Four rubber buffers isolate a survey drone's scanner and camera from rotor vibration, and this bracket holds one of them off a plywood rib inside the pod; 400 are needed each year. Measured from the buffer's vertical axis and the bracket's underside, the rib's face is 11.5 mm away, the rib is 3 mm thick, and it has a slot 16.2 mm wide and 4.2 mm high level with the underside; the buffer is 15 mm in diameter and height, has an M4 thread 4 mm deep in its lower end, and stands 4.5 mm up. The payload hangs from the buffer's top by a loop that passes round the bracket with 26 mm between its sides and 6 mm of room below, and pulls down with up to 55 N in a 3 g gust.

Because the payload hangs from the buffer's top, the rubber is pressed, and the bracket is a small shelf loaded downward at 11.5 mm from the rib.

The shelf is 4.5 mm thick with a 4.5 mm hole for the buffer's screw. Two 2.5 mm cheeks rise from it toward a 16 mm high back. Even if the cheeks carried everything, 55 N at 9 mm would stress them below 3 MPa. The pocket between them is 17 mm wide, so the buffer can bulge by a millimetre each side.

A tenon 16 mm wide and 4 mm high fills the rib's slot and sets the position. The back is bonded to the rib; its height keeps the peeling stress near 0.7 MPa.

Overall width is 22 mm, which leaves the loop 2 mm on each side. Sintered PA12 makes the shelf, pocket and tenon in one piece without tooling.

CAD program (build123d, mm):

```python
"""Damper bracket."""

from functools import cache
from build123d import *

PLY = 3
POD_RIB_Y = 92
BAY_HALF = POD_RIB_Y - PLY / 2
DAMPER = 15
DAMPER_SEAT = 4.5
DAMPERS = [(x, y) for y in (-79, 79) for x in (462, 630)]


def block(xs, ys, zs):
    return Solid.make_box(*(abs(b - a) for a, b in (xs, ys, zs)), Plane((min(xs), min(ys), min(zs))))


def about(middle, size):
    return middle - size / 2, middle + size / 2


@cache
def make_damper_bracket():
    """Tenoned into a long rib, which lies toward +Y."""
    reach = BAY_HALF - DAMPERS[-1][1]
    with BuildPart() as bracket:
        with BuildSketch(Plane.YZ):
            Polygon((-8, 0), (reach, 0), (reach, 16), (-8, DAMPER_SEAT), align=None)
        extrude(amount=DAMPER / 2 + 3.5, both=True)
        add(block(about(0, DAMPER + 2), (-9, reach - 2.5), (DAMPER_SEAT, 20)), mode=Mode.SUBTRACT)
        add(block((-8, 8), (reach, reach + PLY), (0, 4)))
        Cylinder(2.25, 12, mode=Mode.SUBTRACT)
    return bracket.part


result = make_damper_bracket()
```
